When a circuit breaker interrupts a short circuit, an arc burns at its fixed contact. This part leads that end of the arc up into a stack of splitter plates. Sizes are in mm, y back from the fixed contact's rear edge and z up from its top face.

- The fixed contact is copper, 23.2 wide and flat from y -5.6 to 0. In front it turns up, with its rear face at y -7.15, to z 13.5. Its silver tip, where the arc starts, is on the underside, from y -4 to 0 and down to z -3.2.
- Splitter plates start at z 11.5; the first one's face is at y -5.5. The gap to it should match the 0.8 between plates.
- The opposite runner's face is at y 6.8 beside z 0 and leans back to y 12.4. Keep 5.5 clear of it.
- The housing is 23.4 wide inside. At z 24.5 a rib on each side wall, 2 high, can back the part at y -7.2. A wall closes the way up at z 27.7.
- Carries current only while an arc burns; 25 kA prospective.
- 180,000 a year.

The arc should leave the contact quickly and find a continuous path to the plates. A bent strip gives that path: 0.8 mm steel, cropped and bent in one tool. As current flows only during an arc, steel's resistance costs no heat in normal use, and it melts at about 1500 °C against copper's 1085 °C. Copper plating helps the brazing.

- A flat foot, 2.7 x 23.2 mm, is brazed on top of the fixed contact.
- The strip then runs 1 mm past the contact's rear edge and folds back in a round nose, where the arc can step across. The nose stays 5.9 mm from the opposite runner, against the 5.5 mm needed.
- From there it climbs forward at 47°, so the space between the runners widens and the arc stretches as it rises.
- The upper leg stands upright 0.8 mm before the first plate and makes one more gap of the same size. It ends at z 27.5, just under the wall.
- At 23.2 mm wide it reaches the ribs on both side walls, which back it against the arc's push.

CAD program (build123d, mm):

```python
"""Front runner, placed as in the breaker: the fixed contact's rear edge is at y 28.3 and its top face at z 61.5."""

from build123d import *

PLAY = 0.1
INNER = 11.7
EDGE = INNER - PLAY
STRIP = 1.5
RUNNER_T = 0.8
RISER_Y = 42.25
TIP_Z = 60
CHUTE_Y = (21.6, RISER_Y - (STRIP + RUNNER_T) / 2)
RUNNER_Z, RUNNER_TOP = TIP_Z + STRIP + RUNNER_T / 2, 89
FRONT_RUNNER = [(25, RUNNER_Z), (30.5, RUNNER_Z), (CHUTE_Y[0], 71.5), (CHUTE_Y[0], RUNNER_TOP)]


def side(x=0):
    return Plane.YZ.offset(x)


def band(line, thickness, bend=1):
    """The edge of a strip along a centre line, bent with an inside radius of bend x thickness."""
    with BuildSketch() as edge:
        with BuildLine():
            FilletPolyline(*line, radius=(bend + 0.5) * thickness) if len(line) > 2 else Line(*line)
        trace(line_width=thickness)
    return edge.sketch


line = FRONT_RUNNER
thickness = RUNNER_T
x0 = -EDGE
x1 = EDGE
bend = 1

with BuildPart() as part:
    with BuildSketch(side(x0)):
        add(band(line, thickness, bend))
    extrude(amount=x1 - x0)

result = part.part
```
